- Closes the wire channel in the outer face of a camera fork's cheek, under 60 m of water (0.59 MPa).
- Datum: tilt axis, measured back along the cheek.
- The channel is 6.6 wide and runs to a round end centred 45.5 back. At the tilt axis it opens into a bay 15.2 across, where two screws must stay reachable.
- The channel's floor lies 5.9 below the cheek's outer face; the wires want at least 3 of that. The cheek can be recessed round the channel.
- Nothing may stand proud of the outer face.
- A rubber gasket, 0.4 thick when pressed, goes underneath.
- The face is flat to a 14.5 radius round the tilt axis. Behind it the flat widens to 17.5 either side at 26 back, and ends 54.5 back.
- Keep off four screw recesses, 5 across: two at 51.5 back and 13 to each side, two at 43 back and 18.7 to each side.
- 30 a year.

Water pushes the cover onto its gasket, so the screws only have to keep the rubber pressed evenly. A flat plate will do, laser cut from 316 sheet, then drilled and countersunk in a jig.

With 5.9 mm of depth, a 2 mm cover and the 0.4 mm gasket leave 3.5 mm for the wires. The widest unsupported place is the 15.2 mm bay. Treated as a simply supported disc, it sees 1.24 × 0.59 × 7.6² / 2² = 10.6 MPa.

The outline follows the channel at a distance: 18 mm wide along the straight and 27 mm across round the bay. That gives a sealing border of nearly 6 mm at the sides and 4.2 mm at the rear end, and it stays on the cheek's flat.

Six countersunk M2 screws lie in this border, outside the channel and bay, so the gasket seals between each screw and the wires. Taking the cover off opens the bay and its two screws.

The part in CadQuery (millimetres):

```python
"""Channel cover. x runs back along the cheek, with the tilt axis at x = -104; the gasket's side is z = 0, and the outer face is up."""

import cadquery as cq

CLEAR = {1.6: 1.8, 2: 2.4, 2.5: 2.9, 3: 3.4, 4: 4.5, 5: 5.5}
CONE = 2.24  # head of an ISO 10642 screw, in diameters
PIVOT_Y = -104
HATCH_HALF = 9
HATCH_R = 13.5
HATCH_REAR = -60
HATCH_T = 2
HATCH_SCREWS = [(y, side * z) for y, z in ((-64, 6), (-84, 6), (-109.3, 9.2)) for side in (-1, 1)]


cover = (
    cq.Workplane("XY")
    .center((HATCH_REAR + PIVOT_Y) / 2, 0)
    .slot2D(HATCH_REAR - PIVOT_Y + 2 * HATCH_HALF, 2 * HATCH_HALF)
    .extrude(HATCH_T)
    .union(cq.Workplane("XY").center(PIVOT_Y, 0).circle(HATCH_R).extrude(HATCH_T))
)
cover = (
    cover.edges("|Z")
    .edges(cq.selectors.BoxSelector((PIVOT_Y + 1, -HATCH_R, 0), (PIVOT_Y + HATCH_R, HATCH_R, HATCH_T)))
    .fillet(4)
)
cover = (
    cover.faces(">Z")
    .workplane(origin=(0, 0, HATCH_T))
    .pushPoints(HATCH_SCREWS)
    .cskHole(CLEAR[2], CONE * 2, 90)
)

result = cover
```
